The user's eye, or spectacles, rests against this part at the end of a telescope, and fingers turn the eyepiece by it to sharpen the crosshair.

Take the eyepiece's rear face as zero, positive toward the eye. The eyepiece ends in a head 20.6 mm in diameter and 2 mm long. In front of it a fixed tube of 20 mm diameter begins at -2.75 mm, and a fixed 28 mm boss has its face at -7.5 mm. The eyepiece turns one turn each way and so moves 0.75 mm in and out. The part moves with it and must touch neither tube nor boss. The eye's view through the middle stays free.

It sees sun, rain and skin. Make 2,000 a year.

Spectacles and skin call for something soft, and sunlight for EPDM. It is pressed in a simple mould as a plain ring.

The bore is 21.35 mm, so it stretches by 0.3 mm over a stainless steel sleeve on the eyepiece's head. A stretch of 1.4% grips too weakly to turn the eyepiece, so the cup is also glued on. The skirt runs forward over the fixed tube to -6.5 mm, which gives fingers 5.5 mm to hold ahead of the taper, although the head itself is only 2 mm long. With the eyepiece screwed fully in, 0.25 mm is left to the boss.

Without the sleeve the bore would be 20.3 mm and the wall, at 26 mm outside, 2.85 mm, which in soft rubber is not stiff enough to turn the eyepiece by. Fingers hold the cup ahead of its taper, where most of it lies over the fixed tube, and a pinch of a few newtons would close the 0.15 mm of air there and brake the eyepiece. The sleeve takes that pinch. It is 20.65 mm in bore and 21.65 mm outside, is glued on the eyepiece's head and reaches from 0 to -6 mm. It clears the tube by 0.325 mm all round, and the boss by 0.75 mm with the eyepiece fully in. Even as a free ring, without the head's support, it gives only 0.149 x 10 x 10.6³ / (193,000 x 0.0625) = 0.15 mm across under a pinch of 10 N, or 0.07 mm a side. The sleeve is a piece of its own and is asked of the eyepiece's designer. Until it is agreed the cup must not be made, as its bore is 0.75 mm wider than the bare head. Like the cup, it goes on from the eye's side, after the eyepiece has come through the boss from the front. The cup's own wall is 2.3 mm. Over the last 2 mm the outside tapers by 1.5 mm a side, so the outer edge that meets the eye isn't square; the bore's edge is, but it is soft rubber. The rear stands 1 mm proud of the eyepiece, because the front of a spectacle lens bulges: over a flush rear it would meet the aluminium rim of the eyepiece's 13 mm opening before the rubber. A strongly curved lens, of 66 mm radius, bulges by about 0.6 mm between the cup's bore and that opening, which leaves 0.4 mm of air over the rim.

CAD program (CadQuery, mm):

```python
"""Eyecup. z runs toward the eye, and the eyepiece's rear face, the brief's zero, lies at z = 88.5."""

import cadquery as cq

EYE_BOSS = 81
EYE_X = 88.5
EYECUP = (26, 21.35, EYE_BOSS + 1, EYE_X + 1)  # diameter, bore, start and end; it stretches over a steel sleeve of 21.65, and stands proud so that spectacles meet rubber

d, bore, start, end = EYECUP
cup = (
    cq.Workplane("XZ")
    .polyline([(bore / 2, start), (d / 2, start), (d / 2, end - 2), (d / 2 - 1.5, end), (bore / 2, end)])
    .close()
    .revolve(360, (0, 0), (0, 1))
)

result = cup
```
